One of three jaws in a 100 mm scroll chuck, this part grips bars of 3 to 30 mm from outside and rings by bores of 30 to 80 mm, with up to 3.3 kN. Depths are from the chuck's front face and radii from its axis. It slides in a radial slot 15 mm wide, where ribs from 4 to 12 mm deep narrow the gap to 9 mm. Below, a scroll turns with a spiral of 6 mm lead between radii of 19 and 35 mm; its lands are 2.8 mm thick, with tops at 15.05 mm and groove floor at 18.5 mm. When the gripping face is at 6.5 mm, the grooves cross this slot at 21.5, 27.5 and 33.5 mm. All three jaws must be able to meet at the centre, and users must be able to tell this one from the others. Chips get in; 1,000 a year.

Grip and sliding chips call for a hard skin on a tough core, so the jaw is milled from 16MnCr5, case-hardened and ground. It is 14.95 mm wide, with side grooves that leave a 7 mm neck and take the slot's ribs.

Six teeth, 3 mm thick, are centred 3 mm behind the gripping face and every 6 mm after that. The spiral's radius changes as the jaw moves. Each tooth is therefore hollowed to 36 mm on its inner flank and rounded to 18 mm on its outer one, which passes all radii from 19 to 35. With the face at 16.5 mm, two full teeth still bear.

The nose narrows to a 2 mm flat with 30 degree bevels, so three jaws close to about 1.2 mm. Two outward-facing steps hold bores of 27.5 to 58 and 58.5 to 90 mm, which misses half a millimetre between them. Nothing stops the jaw at 16.5 mm, though: with the face wound out to 16.75 mm, the inner step, 12.5 mm behind it, reaches 2 x (16.75 + 12.5) = 58.5 mm and closes that gap, and two full teeth still bear. Their risers are serrated, and raised pads 0.5 mm high seat the ring.

A single dot on the side marks the jaw.

The model, in FreeCAD:

```python
"""Jaw one. x runs outward from the gripping face, here 6.5 from the chuck's axis, and z forward from the chuck's front face."""

import math

import FreeCAD as App
import Part
from FreeCAD import Vector

PLAY = 0.05
CHUCK_D = 100
SLOT_W = 15
RIB_TOP = -4
RIB_H = 8
DOT_D = 1.6
DOT_PITCH = 2.5
JAW_DOTS = 30
QUENCH_R = 0.5  # in the corners of the side grooves, against cracks in hardening
LEAD = 6
JAW_OPEN = 6.5
JAW_W, JAW_NECK, JAW_BASE, JAW_TOP, JAW_END_R, JAW_EDGE = SLOT_W - PLAY, 7, -14.7, 20, 49, 0.5
NOSE_FLAT, NOSE_ANGLE, NOSE_NOTCHES, NOTCH_DEPTH = 2, 30, range(14, -11, -6), 1.3
STEPS = [(19, 30, 13), (35, 45, 5.5)]  # radius of the riser, radius of the raised pad, height of the tread
PAD_H, TREAD_EDGE, TREAD_RUNOUT = 0.5, 0.8, 2.2
SERRATIONS, SERRATION_W, SERRATION_DEPTH = (0, 2.4, 4.6), 0.8, 0.4
JAW_TEETH, FIRST_TOOTH, TOOTH_W, TOOTH_H, TOOTH_RADII = 6, 3, 3, 3.5, (36, 18)  # two teeth of each jaw still bear at the widest


def dots(number, first):
    return [first + DOT_PITCH * k for k in range(number)]


def polygon(points):
    return Part.Face(Part.makePolygon(points + points[:1]))


def jaw_outline(z):
    """A jaw seen from the front: the bevelled nose, the sides and the round end."""
    half = JAW_W / 2
    bevel = (half - NOSE_FLAT / 2) * math.tan(math.radians(NOSE_ANGLE))
    end = math.sqrt(JAW_END_R**2 - half**2) - JAW_OPEN
    sides = Part.makePolygon([
        Vector(end, half, z),
        Vector(bevel, half, z),
        Vector(0, NOSE_FLAT / 2, z),
        Vector(0, -NOSE_FLAT / 2, z),
        Vector(bevel, -half, z),
        Vector(end, -half, z),
    ])
    round_end = Part.Arc(Vector(end, -half, z), Vector(JAW_END_R - JAW_OPEN, 0, z), Vector(end, half, z))
    return Part.Face(Part.Wire(sides.Edges + [round_end.toShape()]))


def jaw_tooth(number, k):
    """The hollow flank fits the spiral's outer turn and the round one its inner turn; each jaw is a third of a lead further on."""
    x = FIRST_TOOTH + LEAD * (k + (number - 1) / 3)
    hollow, crown = TOOTH_RADII
    middle = LEAD / (2 * math.pi)
    side = (JAW_W + 1) / 2

    def flank(tip, radius):
        return [
            Vector(tip - radius + math.sqrt(radius**2 - (y - middle) ** 2), y, JAW_BASE)
            for y in (-side, middle, side)
        ]

    inner = flank(x - TOOTH_W / 2, hollow)
    outer = flank(x + TOOTH_W / 2, crown)
    return Part.Face(Part.Wire([
        Part.Arc(*inner).toShape(),
        Part.LineSegment(inner[2], outer[2]).toShape(),
        Part.Arc(*outer[::-1]).toShape(),
        Part.LineSegment(outer[0], inner[0]).toShape(),
    ]))


def tread_start(riser):
    return math.sqrt(riser**2 - (JAW_W / 2) ** 2) - JAW_OPEN + TREAD_RUNOUT


def jaw_blank(number):
    """A jaw before its steps are cut: guide grooves, nose, teeth and dots."""
    jaw = jaw_outline(JAW_BASE).extrude(Vector(0, 0, JAW_TOP - JAW_BASE))

    rib_middle = RIB_TOP - RIB_H / 2
    for y in (JAW_NECK / 2, JAW_NECK / 2 - JAW_W):
        groove = Part.makeBox(JAW_END_R, JAW_W - JAW_NECK, RIB_H + PLAY, Vector(0, y, rib_middle - (RIB_H + PLAY) / 2))
        groove = groove.makeFillet(QUENCH_R, [e for e in groove.Edges if e.BoundBox.XLength > 1])
        jaw = jaw.cut(groove)

    for z in NOSE_NOTCHES:
        notch = polygon([
            Vector(NOTCH_DEPTH, -JAW_W, z),
            Vector(0, -JAW_W, z + NOTCH_DEPTH * math.sqrt(3)),
            Vector(0, -JAW_W, z - NOTCH_DEPTH * math.sqrt(3)),
        ])
        jaw = jaw.cut(notch.extrude(Vector(0, 2 * JAW_W, 0)))

    down = Vector(0, 0, -TOOTH_H)
    envelope = jaw_outline(JAW_BASE).extrude(down)
    teeth = [jaw_tooth(number, k).extrude(down).common(envelope) for k in range(JAW_TEETH)]
    jaw = jaw.multiFuse(teeth).removeSplitter()

    for x in dots(number, JAW_DOTS):
        jaw = jaw.cut(Part.makeCone(0, DOT_D / 2, DOT_D / 2, Vector(x, JAW_NECK / 2 - DOT_D / 2, rib_middle), Vector(0, 1, 0)))
    return jaw


number = 1

jaw = jaw_blank(number)

for riser, pad, z in STEPS:
    profile = [(pad, 0), (pad, -PAD_H), (CHUCK_D, -PAD_H), (CHUCK_D, JAW_TOP), (riser, JAW_TOP)]
    for up in reversed(SERRATIONS):
        profile += [
            (riser, up + SERRATION_W),
            (riser - SERRATION_DEPTH, up + SERRATION_W),
            (riser - SERRATION_DEPTH, up),
            (riser, up),
        ]
    # drawn on the far side of the axis, which keeps the seam out of the jaw
    step = polygon([Vector(-JAW_OPEN - r, 0, z + h) for r, h in profile])
    jaw = jaw.cut(step.revolve(Vector(-JAW_OPEN, 0, 0), Vector(0, 0, 1), 360))
jaw = jaw.removeSplitter()

jaw = jaw.makeChamfer(JAW_EDGE, [e for e in jaw.Edges if e.CenterOfMass.z > JAW_TOP - 0.01])
for (riser, pad, z), r in zip(STEPS, (STEPS[1][0], JAW_END_R)):
    edges = [
        e for e in jaw.Edges
        if isinstance(e.Curve, Part.Circle)
        and abs(e.Curve.Radius - r) + abs(e.CenterOfMass.z - z + PAD_H) < 0.01
    ]
    jaw = jaw.makeChamfer(JAW_EDGE, edges)

# bevels along the sides of the treads, with a conical runout
wide = TREAD_EDGE + 0.2
depth = TREAD_EDGE + 0.15
narrow = wide - depth
for riser, pad, z in STEPS:
    x = tread_start(riser) - TREAD_EDGE + wide
    top = z + 0.2
    for y in (-JAW_W / 2, JAW_W / 2):
        bevel = polygon([
            Vector(x, y - wide, top),
            Vector(x, y - narrow, top - depth),
            Vector(x, y + narrow, top - depth),
            Vector(x, y + wide, top),
        ]).extrude(Vector(JAW_END_R, 0, 0))
        foot = Vector(x, y, top - depth)
        runout = Part.makeCone(narrow, wide, depth, foot, Vector(0, 0, 1), 180)
        runout.rotate(foot, Vector(0, 0, 1), 90)
        jaw = jaw.cut([bevel, runout])

result = jaw.removeSplitter()
Part.show(result)
```
